The battery bay in the robot's side needs a door. Datum: floor, y rearward from the wheel axle.

The opening lies between a fixed strip ending at y = −197 and a skirt starting at y = 133, under a deck at z = 292.5. Below, the door shuts against the edge of a floor sheet at z = 198.5 to 201.5. Its outside must be flush with 3 mm skins.

Two hinge arms sit behind it, with M3 threads at y = 107.5 and 116.5, z = 215 and 277.5; the pivot is at y = 152, 10 mm behind the door's outside. A flush slide latch with a 31.7 x 12.7 mm round-ended face sits at y = −175, z = 245.5. Two stiffening ribs will be welded inside, and two M3 studs that hold the latch, 14 mm above and below its middle.

The pack leans on the door through a foam pad: 14 kg in a 0.3 m/s² curve on a 5% cross slope, about 11 N. The pad, 50 x 25 mm of soft closed-cell foam 6 mm thick, is squeezed by 30% when the door is shut, and pushes on it all the time. Only the pack's handle bar meets the pad, 19 mm high with 3 mm chamfers. Wiped daily. 200 a year.

Being flush with its neighbours settles the thickness at 3 mm, and a flat door asks only for a laser-cut 5052 sheet, powder coated like the skins. Soft closed-cell foam squeezed by 30% pushes back with some 0.04 N/mm². The handle bar presses on about 50 x 15 mm of it, so the pad adds about 30 N to the 11 N from the pack. Together, about 40 N is still small for a ribbed sheet, and the ribs take care of stiffness.

The sheet is 327 x 92 mm. It leaves 1 mm at the latch end and under the deck, and 2 mm at the hinge end, where the edge swings past the skirt. Its lower edge lies at z = 199.5, so it overlaps the floor sheet by 2 mm. That overlap is the closing stop, and no separate one is needed.

Four countersunk M3 holes take the hinge arms with their heads flush. The latch sits in a 32 x 13 mm slot with round ends, 0.15 mm clear on each side. The corners have a 1.5 mm radius, small enough to keep the seams even.

The model, in build123d:

```python
"""Hatch, lying flat: x is the brief's y, y is the height over the floor, and z runs outward from the inside face at z = 0."""

from functools import cache
from build123d import *

CLEAR = {3: 3.4, 4: 4.5, 5: 5.5, 6: 6.6, 8: 9.0}
CLEAR_IN_SKIN = {3: 3.4, 4: 4.8}  # leaves a land under a countersink in 3 mm sheet
SINK = 2.24  # ISO 10642: head diameter over thread diameter
SKIN, PLATE = 3, 10
BASE_Z, WALL_H, POST_H = 27.5, 120, 125
BASE_TOP = BASE_Z + PLATE
WALL_TOP = BASE_TOP + WALL_H
SLOT_Z = WALL_TOP + PLATE
UPPER_Z = 198.5
DECK_Z = SLOT_Z + POST_H
SEAM = 1
SKIRT_TOP = DECK_Z - SEAM
FACE_Z = 245.5  # height of the latch's middle
HATCH_Y = (-196, 131)
HATCH_Z = (UPPER_Z + SEAM, SKIRT_TOP)
HATCH_R = 1.5
HINGE_SCREW_Y, HINGE_Z = (107.5, 116.5), (215, 277.5)
LATCH_Y, LATCH_SLOT = -175, (32, 13)
X, Y, Z = Vector(1, 0, 0), Vector(0, 1, 0), Vector(0, 0, 1)
UNDER = (Align.CENTER, Align.CENTER, Align.MAX)
FROM_CORNER = (Align.MIN, Align.MIN)


def at(origin, normal=Z, along=None):
    """A place whose z is the normal: where a screw bears, or where a hole is entered."""
    normal = Vector(normal)
    return Plane(origin, along or (Y if abs(normal.X) > 0.9 else X), normal).location


def above(points, z):
    return [at((x, y, z)) for x, y in points]


def drill(places, diameter, depth):
    with Locations(*places):
        Cylinder(diameter / 2, depth, align=UNDER, mode=Mode.SUBTRACT)


def chamfer_mouth(places, diameter, mouth):
    with Locations(*places):
        Cone(diameter / 2, mouth / 2, (mouth - diameter) / 2, align=UNDER, mode=Mode.SUBTRACT)


def countersink(places, size, thickness):
    hole = (CLEAR_IN_SKIN if thickness == SKIN else CLEAR)[size]
    drill(places, hole, thickness)
    chamfer_mouth(places, hole, SINK * size)


HINGE_SCREWS = [(y, z) for z in HINGE_Z for y in HINGE_SCREW_Y]


@cache
def make_hatch():
    with BuildPart() as hatch:
        with BuildSketch():
            with Locations((HATCH_Y[0], HATCH_Z[0])):
                RectangleRounded(HATCH_Y[1] - HATCH_Y[0], HATCH_Z[1] - HATCH_Z[0], HATCH_R, align=FROM_CORNER)
            with Locations((LATCH_Y, FACE_Z)):
                SlotOverall(*LATCH_SLOT, mode=Mode.SUBTRACT)
        extrude(amount=SKIN)
        countersink(above(HINGE_SCREWS, SKIN), 3, SKIN)
    return hatch.part


result = make_hatch()
```
